The spring that helps raise a crawler's camera would buckle without a telescopic guide, and this rod is the guide's inner member. From the bottom of the 8 mm blind hole, 18 mm deep, in which it is fixed, the mouth of the opposite guide's 8.1 mm sliding bore lies at 30 mm with the lift folded and 52.5 mm with it raised, and at 60 mm when the spring is free on the bench; the bore is 44 mm deep. The spring's ends carry its 560 N, so the rod only keeps the two guides in line. It is splashed with sewage and grit. 200 a year.

Length comes first. With the spring free the sliding bore starts at 60 mm, and I want at least one diameter still inside it, so the rod is 70 mm long. Folded, the bore's bottom lies at 74 mm, which leaves 4 mm before the tip touches.

It is 304 stainless, turned on the bar against a centre, since it works wet and carries little load. The shank is 7.96 mm, 0.14 mm under the sliding bore before any coating there.

To fix it without a thread or cross pin, the first 12 mm have a straight knurl, 8.08 mm over its crests, which bites into the 8 mm hole. The 5 mm of the hole nearest its mouth hold the plain shank and keep the rod straight. Chamfers of 0.5 mm lead both ends in, and the centre hole from turning stays in the tip.

CAD program (CadQuery, mm):

```python
"""Strut rod."""

import cadquery as cq

LEAD_IN = 0.5
CENTRE = (3, 2.6)  # 60 degree centre hole: diameter and depth
PIN_PLAY = 0.04
STRUT_PIN = 8
STRUT_ROD = 70
ROD_KNURL = 12
KNURL_OVER = 0.08

length = STRUT_ROD
knurl = ROD_KNURL

shank, crest = STRUT_PIN - PIN_PLAY, STRUT_PIN + KNURL_OVER
pin = (
    cq.Workplane("XZ")
    .moveTo(0, 0)
    .lineTo(crest / 2 - LEAD_IN, 0)
    .lineTo(crest / 2, LEAD_IN)
    .lineTo(crest / 2, knurl)
    .lineTo(shank / 2, knurl + LEAD_IN)
    .lineTo(shank / 2, length - LEAD_IN)
    .lineTo(shank / 2 - LEAD_IN, length)
    .lineTo(CENTRE[0] / 2, length)
    .lineTo(0, length - CENTRE[1])
    .close()
    .revolve(360, (0, 0, 0), (0, 1, 0))
)

result = pin
```
